Our bridge girders are welded I-sections: flanges 160 wide, web 10 thick on the centre line, 370 clear between the flanges. At six places along each girder, from the open span to the legs, the web and flanges need holding square.

Design the piece that does it. It stands on the girder's outer side only, because the front girder carries cables on its inner side. Nothing may project past the flange edge, 80 from the girder's centre line. A continuous weld with legs up to 10 runs along both corners between web and flanges.

The worst push is 35 kN, from a leg. Indoors. 48 a year.

A flat rib between the flanges carries the push straight into the web, so this is a laser-cut S355 plate, 10 thick like the web.

It is 370 high to bear on both flanges. It is 75 wide, which takes it from the web's face to the flange edge and supports the whole outer half of the flange.

The two corners at the web are cut off by 20 × 20, so the plate passes over the girder's long welds without grinding. That leaves 55 mm bearing on each flange. If the rib took all 35 kN alone, the stress there would be 35,000 / (55 × 10) = 64 MPa, and the web shares it.

The part in CadQuery (millimetres):

```python
"""Stiffener."""

import cadquery as cq

LEG_Y = 700
GIRDER_H = 400
GIRDER_W = 160
GIRDER_T = 15
WEB_T = 10
SNIPE = 20
WEB_H, WEB_Y, FLANGE_Y = GIRDER_H - 2 * GIRDER_T, LEG_Y + WEB_T / 2, LEG_Y + GIRDER_W / 2

w = FLANGE_Y - WEB_Y

result = (
    cq.Workplane("XY")
    .polyline([(SNIPE, 0), (w, 0), (w, WEB_H), (SNIPE, WEB_H), (0, WEB_H - SNIPE), (0, SNIPE)])
    .close()
    .extrude(WEB_T)
)
```
